- Closes the window between a robot fork's cable room and its wrist, and carries the rubber buffer that stops the wrist.
- Datum: centre of the window, 62 mm (x) by 54 mm (y).
- Fork: flat seat round the window, 64 mm wide in y and about 100 long in x, with M3 threads 6 deep at (±37, ±22).
- Buffer: foot 64 x 32 mm, held by two M3 screws at (0, ±9).
- Wrist: a 73 mm barrel comes down at either end. From x = ±34 outward its rim dips below the plate's upper face, over up to 25 mm of width.
- When the wrist lands, its barrel presses on the buffer with 725 N down and 445 N toward the middle, centred 24 mm from the middle and 7.5 mm above the plate.
- In view; wiped clean; 1,000 a year.

A lid that must also bear a blow is simplest as a flat steel plate, laser cut from 2 mm S235, tapped, tumbled and powder coated white.

It measures 86 x 62 mm, which covers the window and reaches past the four corner screws. Both ends have a notch 9 mm deep and 28 wide. The notch starts at x = 34, just where the barrel's rim would otherwise strike steel before the rubber has done its work.

The sideways push shifts the landing force inward by 445 × 7.5 / 725 = 4.6 mm on its way down to the plate, so it acts 11.6 mm inside the window's edge. As a strip carried at both ends, the plate sees 725 × 11.6 × 50.4 / 62 = 6,800 N mm. Across its 62 mm width, 2 mm of steel gives 41 mm³ and 165 MPa, 70% of yield.

The buffer's two M3 threads are cut in the plate itself, so no nuts hang loose over the wires behind it.

The model, in CadQuery:

```python
"""Bridge plate."""

import cadquery as cq


def both(*points):
    """The points and their mirror images across the first axis."""
    return tuple((a, way * b) for a, b in points for way in (1, -1))


CLEAR = {3: 3.4, 4: 4.5, 5: 5.5, 6: 6.6, 8: 9, 10: 12}
BRIDGE_PLATE = (86, 62, 2)
BRIDGE_SCREWS = both((37, 22), (-37, 22))
BRIDGE_NOTCH = (9, 28)  # in both ends of the plate, for the rim of the wrist's barrel
J5_BUFFER_SCREWS = both((0, 9))

(long, wide, thick), (deep, across) = BRIDGE_PLATE, BRIDGE_NOTCH

plate = (
    cq.Workplane("XY")
    .rect(long, wide)
    .extrude(thick)
    .cut(cq.Workplane("XY").rarray(long, 1, 2, 1).rect(2 * deep, across).extrude(thick))
)

# Corners: notch floors, notch mouths, plate
plate = plate.edges("|Z").edges("not (<X or >X)").fillet(3)
plate = plate.edges("|Z and (<X or >X)").edges("not (<Y or >Y)").fillet(1.5)
plate = plate.edges("|Z and (<Y or >Y)").fillet(4)

result = (
    plate.faces(">Z")
    .workplane(origin=(0, 0, thick))
    .pushPoints(BRIDGE_SCREWS)
    .hole(CLEAR[3])
    .faces(">Z")
    .workplane(origin=(0, 0, thick))
    .pushPoints(J5_BUFFER_SCREWS)
    .hole(3)  # a thread, drawn at its major diameter
)
```
